A bench vacuum pump of 16.5 kg is carried in one hand by this part, which must bear twice the weight: 330 N upward, 48 mm forward of the mounting plane and 42 mm above the housing's deck. The mounting plane is the housing's vertical rear face, with two M5 threads on the centre plane, 6 and 16 mm below the deck, in a boss that bears down to 20 mm below it; forward of the plane, the top plate and oil case stand about 9 mm above the deck, and the plate comes within 0.1 mm of the plane. The motor's terminal box begins 35 mm behind the plane, the inlet valve's body stands 16 mm to one side of centre from 35 to 72 mm above the deck, the wing nuts of the clamps below and above it reach to 8 and 5 mm from centre at 22 and 86 mm above the deck, 30 to 56 mm forward of the plane, and 3,000 are needed a year for rooms at 12 to 40 °C.

The threads face backward, so a post rises behind the deck and the grip reaches forward from it over the pump. The pull acts 53 mm ahead of the post's middle: 330 N x 53 mm = 17.5 N·m, and 17.5 N·m / 266 mm³ = 66 MPa, against a yield of about 160 MPa. The upper screw sits 14 mm above the boss's lower edge, so it takes at most 330 x 48 / 14 = 1.1 kN.

At 3,000 a year a die pays. The part is cast on its side in A380, and pockets from both sides leave a 3.6 mm web, so the walls stay thin and no slide is needed. Only the tab is milled and drilled. The milled face runs to 10 mm above the deck, which clears the top plate's edge.

The grip is 15 mm wide and leaves about 32 mm for the fingers where the load acts. But with their bolts ahead of the valve or beside it, the clamps' wing nuts stand in the hand's way there: the lower one leaves 18 mm for fingertips that reach past the grip, or 8 mm if it stops upright, and the upper one hangs 24 mm above the grip. So the inlet valve's designer is asked to fit both clamps, and to show them in the instructions, with their bolts behind the valve and their wing nuts pointing away from the grip. The lower one needs half a turn; the upper one goes on the other way up, as turning alone would point its nut at the grip. The nuts then start 52 mm from centre and reach 18 mm behind the mounting plane, 17 mm short of the terminal box. Only with the clamps fitted so are the 32 mm free. Beside the valve's body 8 mm is left, so the rearmost finger lies under the grip without closing round it. A lip 3 mm deeper at its free end keeps the hand from slipping off. Powder coating covers the casting.

The part in build123d (millimetres):

```python
"""Handle."""

from collections import namedtuple
from functools import cache
from math import radians, tan
from build123d import *

FORE = (1, 0, 0)
FAR = (0, 1, 0)
NEAR = (0, -1, 0)
SIDES = (-1, 1)
Bore = namedtuple("Bore", "at way d depth kind", defaults=["drill"])  # kind: drill, flat, ream, tap or sink
PITCH = {2.5: 0.45, 3: 0.5, 4: 0.7, 5: 0.8, 6: 1, 8: 1, 12: 1.5, 14: 1.5}


def slope(length, angle):
    return length * tan(radians(angle))


DECK_Z = 162
DRAFT = 1.5
STOCK = 0.5
CAST_R = 0.8
HANDLE_SCREWS = (146, 156)
HANDLE_TAB = 12
HANDLE_HOLES = [Bore((-HANDLE_TAB, 0, z - DECK_Z), FORE, 5.5, HANDLE_TAB + 1) for z in HANDLE_SCREWS]


def facing(at, way):
    return Plane(at, z_dir=way).location


def turned(points):
    """A solid of revolution about z."""
    with BuildPart() as solid:
        with BuildSketch(Plane.XZ) as outline:
            Polygon(*[p[:2] for p in points], align=None)
            for r, z, corner in (p for p in points if len(p) == 3):
                fillet(outline.vertices().sort_by_distance((r, z, 0))[0], corner)
        revolve(axis=Axis.Z)
    return solid.part


def pilot(hole):
    """Diameter and depth of the drill that makes a hole, or goes before its tap or reamer."""
    if hole.kind == "tap":
        return hole.d - PITCH[hole.d], hole.depth + 2 * PITCH[hole.d]
    return (round(hole.d - 0.2, 1), hole.depth + 1) if hole.kind == "ream" else (hole.d, hole.depth)


def drill(holes):
    for hole in holes:
        d, depth = pilot(hole)
        outline = [(0, 0), (hole.d / 2, 0), (hole.d / 2, hole.depth), (d / 2, hole.depth), (d / 2, depth), (0, depth + slope(d / 2, 20) * (hole.kind != "flat"))]
        outline = [(0, 0), (hole.d / 2, 0), (0, hole.depth)] if hole.kind == "sink" else list(dict.fromkeys(outline))
        add(facing(hole.at, hole.way) * turned(outline), mode=Mode.SUBTRACT)


def core_out(way, deep, taper):
    """Sinks the last sketch as drafted pockets with rounded floors."""
    cores = extrude(amount=deep, dir=way, taper=taper, mode=Mode.PRIVATE).solids()
    add([core.fillet(CAST_R, core.faces().sort_by(Axis((0, 0, 0), way))[-1].edges()) for core in cores], mode=Mode.SUBTRACT)


def slot(a, b, width):
    SlotCenterPoint((Vector(a) + Vector(b)) / 2, b, width)


@cache
def handle_casting():
    root = Plane((-5, 0, 57), x_dir=FAR, z_dir=(1, 0, -slope(1, 2.5)))
    with BuildPart() as handle:
        with BuildSketch(Plane.XZ) as post:  # the post ends in a tab behind the deck
            Polygon((-HANDLE_TAB, -24.5), (STOCK, -24.5), (STOCK, 57.3), (-10, 57.3), (-10, 8), (-HANDLE_TAB, 2), align=None)
            fillet(post.vertices().group_by(Axis.X)[1], 3)
        extrude(amount=8.3, both=True, taper=DRAFT)
        with BuildSketch(Plane.XZ):  # spine
            slot((-8, 8), (-8, 54), 8)
        extrude(amount=2, both=True, taper=DRAFT)
        for start, length, half, deep in ((0, 96, 8, 13.5), (94, 5, 8.5, 16.5)):  # grip, and the lip at its end
            with BuildPart():
                with BuildSketch(root.offset(start - 1)) as section:
                    with BuildLine():
                        Polyline((2.5 - half, 4.5 - deep), (-half, -0.2), (0, half / 80), (half, -0.2), (half - 2.5, 4.5 - deep))
                        ThreePointArc((half - 2.5, 4.5 - deep), (0, -deep), (2.5 - half, 4.5 - deep))
                    make_face()
                    fillet(section.vertices().group_by(Axis.Y)[-2], 1.5)
                extrude(amount=length + 2, dir=root.z_dir)
                with BuildSketch(Plane(root.offset(start + length / 2).origin, x_dir=root.z_dir, z_dir=NEAR)):
                    Rectangle(length, 3 * deep)
                extrude(amount=half + 1, both=True, taper=DRAFT, mode=Mode.INTERSECT)
        for s in SIDES:
            with BuildSketch(Plane.XZ.offset(s * 8.5)):
                slot((-5, 50.5), (85, 50.5 - slope(90, 2.5)), 3.6)
                slot((-5.4, -1), (-5.4, 44), 3.6)
                with Locations(*[((STOCK - HANDLE_TAB) / 2, z - 5 - DECK_Z) for z in HANDLE_SCREWS]):
                    Circle(1.7)
            core_out((0, s, 0), 6.7, 3.5)
    return handle.part


with BuildPart() as handle:
    add(handle_casting())
    with Locations((0, 0, 10)):
        Box(2, 20, 40, align=(Align.MIN, Align.CENTER, Align.MAX), mode=Mode.SUBTRACT)
    drill(HANDLE_HOLES)

result = handle.part
```
